Behind the main tube of a gantry's crossbeam, a folded panel of 6 mm steel forms a long hollow back. Six of these parts hold the panel in shape and tie it to the tube.

Sizes are from the tube's rear face (x = 0, negative to the rear) and the crossbeam's underside (z = 0).

- Panel, inner faces: floor at z = 6, rear wall at x = −314, roof rising from z = 256 at the rear wall to a fold at x = −9, z = 400, then level onto the tube
- The panel's folds have a 9 mm inner radius. The tube is 400 mm high, and its corners have a 20 mm radius.
- Cables run the length of the back through a grommet at x = −150, z = 130, which needs a 40 mm hole.
- A cable tray on the rear wall puts about 0.1 kN on each part, 100 mm behind the wall.
- All joints are welded.
- 240 a year

The load is small. What counts is that the part touches flat metal on all four sides and stays clear of every corner. I cut a flat plate of 6 mm S235 by laser, as thick as the panel it is welded to.

The front edge runs from z = 21 to 379, inside the flat part of the tube's face, which ends at 20 and 380 where the corners begin. At the panel's lower rear fold, a 15 mm chamfer passes 10.6 mm from the sharp corner. The fold's 9 mm radius comes in only 3.7 mm, so the rib seats without grinding. The upper rear corner is cut back in the same way.

The 40 mm cable hole is cut in the same run. The rib is painted with the finished crossbeam.

The part in build123d (millimetres):

```python
"""Cross rib. z = 0 is the crossbeam's underside; the tube's rear face lies at x = -20 here, not at 0."""

import math
from build123d import *

UP = (0, 0, 1)
DOWN = (0, 0, -1)
AHEAD = (1, 0, 0)
FAR = (0, 1, 0)


def pm(a, middle=0):
    return middle - a, middle + a


CROSS_LOW = 2360
SEAT_WAY = (-170, 110)
CROSS_X = (-20, 230)
CROSS_Z = (CROSS_LOW, 2760)
BACK_T = 6
BACK_X = -340
BACK_EAVE = 2620
BACK_RIDGE = -30
STANDING = (Align.CENTER, Align.CENTER, Align.MIN)
CUT = Mode.SUBTRACT
PLANES = {"X": (Plane.YZ, AHEAD), "Y": (Plane.XZ, FAR), "Z": (Plane.XY, UP)}  # sketches are (y, z), (x, z) and (x, y)


def outline(points, radius=0):
    with BuildSketch() as sketch:
        with BuildLine():
            Polyline(*points, close=True)
        make_face()
        if radius:
            fillet(sketch.vertices(), radius)
    return sketch.sketch


def prism(axis, sketch, span, mode=Mode.ADD):
    plane, way = PLANES[axis]
    extrude(Pos(Vector(way) * min(span)) * (plane * sketch), amount=abs(span[1] - span[0]), dir=way, mode=mode)


def boss(points, d, length, way=UP, mode=Mode.ADD):
    with Locations(*[Plane(p, z_dir=way).location for p in points]):
        Cylinder(d / 2, length, align=STANDING, mode=mode)


def drill(points, d, depth, way=DOWN):
    boss(points, d, depth, way, CUT)


BACK_TOP = CROSS_Z[1] + BACK_T
BACK_SLOPE = math.atan2(BACK_TOP - BACK_EAVE, BACK_RIDGE - BACK_X)
RIB_WAY, GROMMET = (SEAT_WAY[0], 2490), (34, 40)  # the way to the far leg; bore and hole of its grommets, which pass a plug

inner, low, x = BACK_X + BACK_T, CROSS_Z[0] + BACK_T, CROSS_X[0]
under = lambda u: BACK_EAVE + (u - BACK_X) * math.tan(BACK_SLOPE) - BACK_T / math.cos(BACK_SLOPE)
points = [(inner + 15, low), (x - 15, low), (x, low + 15), (x, under(x) - 25), (x - 25, under(x - 25)), (inner + 15, under(inner + 15)), (inner, under(inner) - 15), (inner, low + 15)]
with BuildPart() as rib:
    prism("Y", outline([(u, z - CROSS_Z[0]) for u, z in points]), pm(BACK_T / 2))
    drill([(RIB_WAY[0], -BACK_T / 2, RIB_WAY[1] - CROSS_Z[0])], GROMMET[1], BACK_T, FAR)

result = rib.part
```
